This is the outer wall of a belt case at the top of a rover's leg; it also supports one end of a shaft. x runs from the leg's middle toward the motor, y up from the wheel's axle.

- Bearing cap: 38 mm spigot at (0, 386), and three M4 × 12 screws on a 24 mm radius, the first straight up, through a 5 mm flange. Belts load it with up to 400 N.
- M5 threads behind: (−36, 307), (0, 307), (36, 307), (−56, 344), (−56, 411), (166, 367), (166, 405).
- Below y = 295 the leg's face stands 8 mm above the seat.
- Heads of leg screws, 13 mm wide and 8 high, stand at (−56, 330) and (−56, 425). They stay tight when this wall comes off.
- Motor screws at (126 ± 34.8, 386 ± 34.8) need a 5 mm hexagon key with the wall in place. They shift with the motor by up to 1 mm each way along x, to tension its belt. Grommets for 8 mm holes plug the key's way in.
- A sliding rim has inside corners at (71, 298), (173, 341), (173, 431), (63, 440) and (−63, 440). The two at x = 173 are rounded to 9 mm, and the one at (63, 440) to 17 mm.

The wall has to come off without loosening the leg, and the motor has to be reachable while it stays on. Both are settled by holes in a flat plate, so it is laser-cut S355, tapped and zinc-plated.

At 8 mm it finishes flush with the leg's face and gives the cap's M4 screws 7 mm of thread. The bearing's 400 N is little for it.

Two notches, 14 mm wide and open to the edge, go round the leg screws' heads. Four 8 mm holes let the key through to the motor. The cap's hole is 38.3 mm, so the cap can settle to the shaft before its screws are tightened. Seven 5.5 mm holes take the wall's own screws.

The edge lies 0.3 mm inside the rim, which slides off past it.

CAD program (FreeCAD, mm):

```python
"""Case plate. A key reaches the motor's screws through its four plugged holes; it is notched round the heads of the leg's bolts."""

import FreeCAD as App
import Part
from FreeCAD import Vector
import math

COVER_WALL = 3
MOTOR_BOLT = 69.6
MOTOR_HOLES = [(a * MOTOR_BOLT / 2, b * MOTOR_BOLT / 2) for a in (-1, 1) for b in (-1, 1)]
SET_HOLE = 8
LEG_HALF = 63
LEG_WALL = 14
LEG_TOP = 443
FLARE_Y = (245, 295)
CASE_T = 8
DRIVE_MOTOR_X, CASE_NOSE_X, CASE_NOSE_HALF = 126, 176, 48  # centres of belt 460-5M
COUNTER_Y = 386
WALL_X = LEG_HALF - LEG_WALL / 2
LEG_BOLT_Y = (330, 425)
LEG_BOLTS = [(s * WALL_X, y) for s in (-1, 1) for y in LEG_BOLT_Y]
LEDGE_SCREWS = [(x, 307) for x in (-36, 0, 36)]
CASE_END_SCREWS, GUARD_SCREWS = [(-WALL_X, 344), (-WALL_X, 411)], [(166, COUNTER_Y + y) for y in (-19, 19)]
CAP_SPIGOT_D = 38
CAP_BOLT_R = 24
CAP_SCREWS = [(CAP_BOLT_R * math.sin(a), CAP_BOLT_R * math.cos(a)) for a in (0, 2 * math.pi / 3, 4 * math.pi / 3)]
CLEAR = {3: 3.4, 4: 4.5, 5: 5.5, 6: 6.6, 8: 9, 10: 11}


def rounded(corners):
    """A face through corners (x, y) or (x, y, radius)."""
    arcs = []
    for before, here, after in zip(corners[-1:] + corners[:-1], corners, corners[1:] + corners[:1]):
        p, r = Vector(here[0], here[1], 0), here[2] if len(here) > 2 else 0
        if not r:
            arcs.append([p])
            continue
        a = (Vector(before[0], before[1], 0) - p).normalize()
        b = (Vector(after[0], after[1], 0) - p).normalize()
        half = math.acos(a.dot(b)) / 2
        middle = (a + b).normalize()
        arcs.append([p + a * (r / math.tan(half)), p + middle * (r / math.sin(half) - r), p + b * (r / math.tan(half))])
    return joined(arcs)


def joined(arcs):
    """A face from three-point arcs and single points, with lines between them."""
    edges = []
    for arc, following in zip(arcs, arcs[1:] + arcs[:1]):
        if len(arc) > 1:
            edges.append(Part.Arc(*arc).toShape())
        if (arc[-1] - following[0]).Length > 1e-6:
            edges.append(Part.makeLine(arc[-1], following[0]))
    return Part.Face(Part.Wire(edges))


def circles(points, d):
    """Cutters for round holes through the plate."""
    return [Part.makeCylinder(d / 2, CASE_T + 2, Vector(x, y, -CASE_T / 2 - 1)) for x, y in points]


DRIVE_MOTOR_HOLES = [(DRIVE_MOTOR_X + x, COUNTER_Y + y) for x, y in MOTOR_HOLES]
RIM_ROOM = COVER_WALL + 0.3


def case_nose(inset):
    """The belt case's edge, from the leg's ledge round the motor and back along the top."""
    x = CASE_NOSE_X - inset
    return [(LEG_HALF + 0.5, FLARE_Y[1] + inset), (LEG_HALF + 8, FLARE_Y[1] + inset), (x, COUNTER_Y - CASE_NOSE_HALF + inset, 12 - inset),
            (x, COUNTER_Y + CASE_NOSE_HALF - inset, 12 - inset), (LEG_HALF, LEG_TOP - inset, 20 - inset), (-LEG_HALF, LEG_TOP - inset)]


outline = rounded([(-LEG_HALF, FLARE_Y[1] + 0.5), (LEG_HALF + 0.5 - RIM_ROOM, FLARE_Y[1] + 0.5), *case_nose(RIM_ROOM)])
plate = outline.translated(Vector(0, 0, -CASE_T / 2)).extrude(Vector(0, 0, CASE_T))

cutters = circles([(0, COUNTER_Y)], CAP_SPIGOT_D + 0.3)
cutters += circles([(x, COUNTER_Y + y) for x, y in CAP_SCREWS], 4)
cutters += circles(DRIVE_MOTOR_HOLES, SET_HOLE)
for x, y in LEG_BOLTS[:2]:
    notch = joined([[Vector(x, y - 7, 0), Vector(x + 7, y, 0), Vector(x, y + 7, 0)],
                    [Vector(x - LEG_WALL, y + 7, 0)], [Vector(x - LEG_WALL, y - 7, 0)]])
    cutters.append(notch.translated(Vector(0, 0, -CASE_T / 2 - 1)).extrude(Vector(0, 0, CASE_T + 2)))
cutters += circles(LEDGE_SCREWS + CASE_END_SCREWS + GUARD_SCREWS, CLEAR[5])

result = plate.cut(cutters)
Part.show(result)
```
